Design the rotating hub between a servo and a robot's arm. Zero is the outer end of the fixed shoulder housing; outward is positive.

- Plain bush, 25 mm bore, from −28 to −13, with a 35 mm flange inboard to −29.5.
- Ball bearing 20 × 32 × 7 from −9 to −2.
- The servo turns a bar 34 × 9 × 6 mm that lies across the axis from −44 to −38.
- The arm has a hexagonal socket, 17.25 mm across flats, up to +11. Two 2.9 mm tapping screws from inside the hub hold it, 6.8 mm apart. Their line runs parallel to a corner-to-corner line of the hexagon, 1 mm off the axis; at mid-travel it lies on the side where the fixed stop has its middle.
- A fixed stop, 137° long, lies between radii 18.2 and 20.3 from −37 to −28. Leave 205° of travel.
- A lead with a 6 × 3.4 mm plug must pass through to the arm.

Stay within a radius of 22 mm. Torque is 1.8 N m; a child's pull adds 6.5 N m of bending. Yearly need: 4,000.

Everything sits on one axis, so I make a single stepped, hollow moulding. An open cup at the inboard end has two slots 9.3 mm wide for the bar. Next come the journal for the bush, the 20 mm bearing seat and a 17 mm hexagon for the arm.

Glass-filled nylon is strong enough: at the root of the hexagon, with a bore of 13.6 mm, 6.5 N m gives about 19 MPa. Moulded diameters aren't round enough for bearings, so both seats are turned afterwards.

A lug 5.6 mm wide on the cup meets the stop. It takes about 18° of the free 223° and leaves the 205° asked for.

The bore steps down with the outside, which keeps most walls near 3 mm. The 3 mm end floor takes the two arm screws, and a 6.8 × 3.9 mm window passes the plug.

The part in CadQuery (millimetres):

```python
"""Shoulder hub."""

import math
import cadquery as cq

WALL = 2.5
BUSH = (25, 28, 16.5, 35, 1.5)
BEARINGS = {"608": (8, 22, 7, 12.5), "688": (8, 16, 5, 10.6), "6804": (20, 32, 7, 23.8), "6805": (25, 37, 7, 28.8)}  # bore, outside, width, inner ring
SHOULDER_FLANGE = -28
SHOULDER_BEARING = -9
CUP_RIM, CUP_BORE, CUP_R = -44, 13.9, 17.2
DOG, DOG_PLAY = (34, 9, 6), 0.15  # the bar on the servo's spline, and its play a side in the slots of the hub's cup
HUB_END = 11
HUB_FLATS = 17
HUB_SCREW = (3.4, -1)
HUB_WINDOW = (6.8, 3.9)
HUB_WINDOW_Y = 3.55


def tan(degrees):
    return math.tan(math.radians(degrees))


def turned(*corners, arc=360):
    """A body of revolution about z, from the corners (radius, z) of its section."""
    return cq.Workplane("XZ").polyline(corners).close().revolve(arc, (0, 0, 0), (0, 1, 0))


def hexagon(flats, z0, z1, draft=0.5):
    """A drafted hexagon that is so wide across its flats at z0."""
    return (
        cq.Workplane("XY", origin=(0, 0, z0))
        .polygon(6, flats / math.cos(math.pi / 6))
        .workplane(offset=z1 - z0)
        .polygon(6, (flats - 2 * (z1 - z0) * tan(draft)) / math.cos(math.pi / 6))
        .loft(ruled=True)
    )


HUB_SCREWS = [(way * HUB_SCREW[0], HUB_SCREW[1]) for way in (1, -1)]
HUB_ROOF, HUB_NECK = SHOULDER_FLANGE - BUSH[4] - 0.3, SHOULDER_BEARING + BEARINGS["6804"][2] - 0.3
HUB_JOURNAL, HUB_RING = BUSH[0] / 2 - 0.03, BEARINGS["6804"][0] / 2 - 0.005
HUB_SEAT = [(HUB_JOURNAL, HUB_ROOF), (HUB_JOURNAL, SHOULDER_BEARING - 0.7), (HUB_JOURNAL - 0.7, SHOULDER_BEARING), (HUB_RING, SHOULDER_BEARING), (HUB_RING, HUB_NECK)]

rim, roof, seat, floor, slot = CUP_RIM, HUB_ROOF, SHOULDER_BEARING, HUB_END - 3, DOG[1] / 2 + DOG_PLAY

body = turned((CUP_R, rim), (CUP_R - 0.2, roof), *HUB_SEAT, (0, HUB_NECK), (0, rim))
drive = hexagon(HUB_FLATS, HUB_NECK, HUB_END).intersect(
    turned((0, HUB_NECK), (11, HUB_NECK), (11, HUB_END - 3.2), (7.8, HUB_END), (0, HUB_END))
)  # it drives the arm
bore = turned((0, rim), (0, floor), (6.5, floor), (7.1, seat - 2.5), (9.6, seat - 2.5), (9.9, roof - WALL), (CUP_BORE - 0.1, roof - WALL), (CUP_BORE, rim))

lug = (
    cq.Workplane("XY", origin=(0, CUP_R + 1.4, rim))
    .rect(5.6, 4.6)  # the stop lug
    .extrude(roof - rim - 0.5, taper=0.6)
)

# the slots for the drive dog
half = [(slot + 0.8, rim), (slot, rim + 0.8), (slot - DOG[2] * tan(0.6), rim + DOG[2] + 0.5)]
slots = (
    cq.Workplane("YZ")
    .polyline(half + [(-y, z) for y, z in half[::-1]])
    .close()
    .extrude(CUP_R + 1, both=True)
)

screws = cq.Workplane("XY", origin=(0, 0, HUB_END)).pushPoints(HUB_SCREWS).circle(1.6).extrude(-5)

# for the hand's lead with its plug
window = (
    cq.Workplane("XY", origin=(0, HUB_WINDOW_Y, floor))
    .box(*HUB_WINDOW, HUB_END - floor, centered=(True, True, False))
    .edges("|Z")
    .fillet(0.5)
)

result = body.union(drive).cut(bore).union(lug).cut(slots).cut(screws).cut(window)
```
